This gear turns a robot's forearm and also lets two concentric wrist shafts, 16.5 mm over the outer one, pass dry through the middle of an oil-filled gearbox. Taking the gearbox's rear wall as datum, a 25 × 35 × 7 mm oil seal sits in that wall from −7 to 0 mm, a 17-tooth pinion of module 1.5 spans 26 to 44 mm at a centre distance of 53.25 mm, and the forearm's end face stands at 46 mm with a 26 mm bore and room for screws between that bore and its 45 mm outside. The gear must also press on a 0.5 mm shim, 45 × 50 mm, that clamps the forearm's bearing; it sees 90 N·m at peak, ±200° at 320°/s, and we make 1,500 a year.

Keeping the shafts dry calls for a tube through the oil, so the gear has a neck of 25 mm that reaches back through the seal to −9 mm. The seal runs on its ground surface, and a cone on the last 3 mm leads it into the lip. The 19 mm bore clears the outer shaft by 1.25 mm all round and leaves 3 mm of neck wall.

The centre distance gives 54 teeth, 16 mm wide. Neck and front shoulder are both below the tooth root, so the hob runs out freely on either side. The steel is 16MnCr5, case-hardened.

In front, a 25.97 mm pilot, 4 mm long, centres the gear in the forearm, and a 50 mm shoulder reaches over the shim. Six M5 screws on a 35.5 mm circle hold 6 × 7 kN × 0.15 × 0.01775 = 112 N·m by friction, against 90. Their heads are sunk 6 mm, and the recesses miss the neck by 0.5 mm. The heads lie in the oil, which could creep along the screws and across the joint to the shafts, so the gear's face against the forearm and the screws are fitted with flange sealant.

CAD program (build123d, mm):

```python
"""Roll output gear."""

import math
from collections import namedtuple
from build123d import *

STOCK = 3  # machining stock on castings
LEAD_IN = 0.5
LIP_CONE = (2, 3)  # it leads a shaft into a lip seal: how much thinner it starts, and its length
SHRINK_FIT = 0.03
PLAY = {2.5: 0.1, 1.5: 0.06, 1: 0.05, 0.8: 0.05, 2: 0.03}  # backlash by module: spur gears on fixed centres, and last the mitre gears, which are set by shims
PITCH = {3: 0.5, 4: 0.7, 5: 0.8, 6: 1, 8: 1.25, 10: 1.5, 12: 1.75, 16: 2}
CLEARANCE = {3: 3.4, 4: 4.5, 5: 5.5, 6: 6.6, 8: 9, 10: 11, 16: 18}
FORE, AFT, LEFT, RIGHT, UP, DOWN = (Vector(v) for v in ((1, 0, 0), (-1, 0, 0), (0, 1, 0), (0, -1, 0), (0, 0, 1), (0, 0, -1)))


def plan(z):
    return Plane.XY.offset(z)


def polar(radius, angle, centre=(0, 0)):
    return centre[0] + radius * math.cos(math.radians(angle)), centre[1] + radius * math.sin(math.radians(angle))


def ring(diameter, count, first=0, centre=(0, 0)):
    return [polar(diameter / 2, first + 360 * k / count, centre) for k in range(count)]


def corners(u0, u1, v0, v1):
    return [(u1, v1), (u0, v1), (u0, v0), (u1, v0)]


def oblong(u0, u1, v0, v1, radius):
    return [(u, v, radius) for u, v in corners(u0 + radius, u1 - radius, v0 + radius, v1 - radius)]


def on(plane, spots, height=0):
    return [plane.from_local_coords((u, v, height)) for u, v in spots]


Bore = namedtuple("Bore", "name kind points way d depth over")
Facing = namedtuple("Facing", "name plane way outline over width", defaults=(None, STOCK, None))


def drilled(name, points, way, d, depth, over=0):
    return Bore(name, "drill", points, way, d, depth, over)


def recess(name, points, way, d, depth=0, over=0):
    """A counterbore; without depth, a spot face."""
    return Bore(name, "recess", points, way, d, depth, over)


CAGE_ROOM = {"32922": (140, 4), "32004": (36, 3), "30201": (27, 2), "RB7013": (90, 2)}  # behind the outer ring of a roller bearing: the abutment's bore, and how deep it is free
Gear = namedtuple("Gear", "module teeth z0 z1")
Layshaft = namedtuple("Layshaft", "wheel pinion bearing shoulder seat collar key shim fit", defaults=(SHRINK_FIT,))
Gearbox = namedtuple("Gearbox", "pinion shank second third output room")
SMALL = Gearbox(Gear(0.8, 17, 1, 11), (8, 16),
                Layshaft(Gear(0.8, 85, 2, 10), Gear(1, 18, 12, 25), "71900", 12.5, 13, 15.4, (4, 7), 16),
                Layshaft(Gear(1, 68, 13, 24), Gear(1.5, 17, 26, 44), "30201", 15.4, 16, 20, (5, 10), CAGE_ROOM["30201"][0]), Gear(1.5, 90, 27, 43), 46)
ROLL = SMALL._replace(output=Gear(1.5, 54, 27, 43))
SPINDLE_BORE, SPINDLE_SCREWS = 26, ring(35.5, 6)


def tangents(outline):
    """For each circle of an outline: where the line meets it, the middle of its arc, and where the line leaves it."""
    normals = []
    for (u0, v0, r0), (u1, v1, r1) in zip(outline, outline[1:] + outline[:1]):
        normals.append(math.degrees(math.atan2(v1 - v0, u1 - u0) - math.acos((r0 - r1) / math.hypot(u1 - u0, v1 - v0))))
    arcs = []
    for (u, v, r), meets, leaves in zip(outline, normals[-1:] + normals, normals):
        sweep = (leaves - meets) % 360 if r > 0 else -((meets - leaves) % 360)
        arcs.append([polar(r, meets + sweep * share, (u, v)) for share in (0, 0.5, 1)])
    return arcs


def contour(outline, plane=Plane.XY):
    """The face inside an outline."""
    arcs, edges = tangents(outline), []
    for arc, following in zip(arcs, arcs[1:] + arcs[:1]):
        edges += [Edge.make_three_point_arc(*arc), Edge.make_line(arc[2], following[0])]
    return plane * Face(Wire(edges))


def broken(profile, size=LEAD_IN):
    """A turned profile with its square outside corners chamfered."""
    result = []
    for before, (d, z), after in zip(profile[-1:] + profile, profile, profile[1:] + profile[:1]):
        a, b = Vector((before[0] - d) / 2, before[1] - z), Vector((after[0] - d) / 2, after[1] - z)
        if d and abs(a.dot(b)) < 1e-6 and a.cross(b).Z < 0 and min(a.length, b.length) > 2.2 * size:
            result += [(d + 2 * size * way.X, z + size * way.Y) for way in (a.normalized(), b.normalized())]
        else:
            result.append((d, z))
    return result


def turned(profile, plane=Plane.XY, chamfer_size=LEAD_IN, mode=Mode.ADD):
    """Revolves a profile about the plane's normal."""
    points = broken(profile, chamfer_size) if chamfer_size else profile
    sketch = plane * Face(Wire.make_polygon([(d / 2, 0, z) for d, z in points]))
    revolve(sketch, Axis(plane.origin, plane.z_dir), mode=mode)


def stepped(z0, *steps, bore=0):
    """The profile of a shaft that starts at z0; each step is (diameter, where it ends)."""
    profile = [(bore, z0)]
    for d, z in steps:
        profile += [(d, profile[-1][1]), (d, z)]
    return profile + [(bore, profile[-1][1])]


def bore_profile(bore):
    d, depth, top = bore.d, bore.depth, bore.over
    if bore.kind == "tap":
        core, bottom = d - PITCH[d], depth + 2 * PITCH[d]
        return [(0, -bottom - 0.18 * core), (core, -bottom), (core, -depth), (d, -depth), (d, top), (0, top)]
    if bore.kind == "seat":
        return [(0, -depth), (d, -depth), (d, -0.3), (d + 0.6, 0), (0, 0)]
    if bore.kind == "bevel":
        return [(0, -depth), (d - 2 * depth, -depth), (d, 0), (0, 0)]
    if bore.kind == "back chamfer":
        return [(0, -depth), (d + 4 * LEAD_IN, -depth), (d - 2 * LEAD_IN, 3 * LEAD_IN - depth), (0, 3 * LEAD_IN - depth)]
    return stepped(-depth, (d, top))


def machine(features):
    """Cuts machined faces, and then the holes."""
    holes = []
    for feature in features:
        if isinstance(feature, Facing):
            outline = feature.outline or oblong(-900, 900, -900, 900, 1)
            extrude(contour(outline, feature.plane), feature.over + 1, dir=feature.way, mode=Mode.SUBTRACT)
        else:
            with BuildPart() as cutter:
                turned(bore_profile(feature), chamfer_size=0)
            holes += [Plane(point, z_dir=feature.way) * cutter.part for point in feature.points]
    if holes:
        add(holes, mode=Mode.SUBTRACT)


def tip_d(gear):
    return gear.module * (gear.teeth + 2)


def flank(gear, teeth, steps=5):
    """The root, and the involute from its foot to the tip, each point as radius and half the tooth's angle there."""
    pitch_r, pressure = gear.module * teeth / 2, math.radians(20)
    base_r, root_r, tip_r = pitch_r * math.cos(pressure), pitch_r - 1.25 * gear.module, pitch_r + gear.module
    foot_r, thickness, points = max(base_r, root_r), (math.pi * gear.module - PLAY[gear.module]) / 2, []
    for r in (root_r, *(foot_r + (k / steps) ** 1.5 * (tip_r - foot_r) for k in range(steps + 1))):
        roll = math.acos(min(base_r / r, 1))
        points.append((r, math.degrees(thickness / (2 * pitch_r) + math.tan(pressure) - pressure - math.tan(roll) + roll)))
    return points


def cut_teeth(gear):
    """Cuts involute teeth into a blank; one tooth points along +x."""
    root, foot, *_, tip = points = flank(gear, gear.teeth)
    step, edges = 360 / gear.teeth, []
    for k in range(gear.teeth):
        rising, falling = ([Vector(polar(r, k * step + way * half)) for r, half in points] for way in (-1, 1))
        edges += [Edge.make_spline(rising[1:]), Edge.make_line(rising[-1], falling[-1]), Edge.make_spline(falling[:0:-1]),
                  Edge.make_line(falling[0], polar(root[0], (k + 1) * step - root[1]))]
        if foot[0] > root[0]:
            edges += [Edge.make_line(*rising[:2]), Edge.make_line(falling[1], falling[0])]
    gaps = Face(Wire.make_circle(tip[0] + 1), [Wire(edges)])
    extrude(plan(gear.z0) * gaps, gear.z1 - gear.z0, dir=UP, mode=Mode.SUBTRACT)


ROLL_NECK, ROLL_BORE, ROLL_NECK_END, ROLL_PILOT = 25, 19, -9, SPINDLE_BORE - 0.03
ROLL_GEAR_PROFILE = [(ROLL_BORE, ROLL_NECK_END), (ROLL_NECK - LIP_CONE[0], ROLL_NECK_END),
                     *stepped(ROLL_NECK_END + LIP_CONE[1], (ROLL_NECK, ROLL.output.z0), (tip_d(ROLL.output), ROLL.output.z1), (50, ROLL.room), (ROLL_PILOT, ROLL.room + 4), bore=ROLL_BORE)[1:]]
ROLL_GEAR_CUTS = [recess("screw heads", on(plan(ROLL.output.z0), SPINDLE_SCREWS), DOWN, 9.5, 6),
                  drilled("spindle screws", on(plan(ROLL.output.z0 + 6), SPINDLE_SCREWS), DOWN, CLEARANCE[5], 13)]

with BuildPart() as gear:
    turned(ROLL_GEAR_PROFILE)
    machine(ROLL_GEAR_CUTS)
    cut_teeth(ROLL.output)

result = gear.part
```
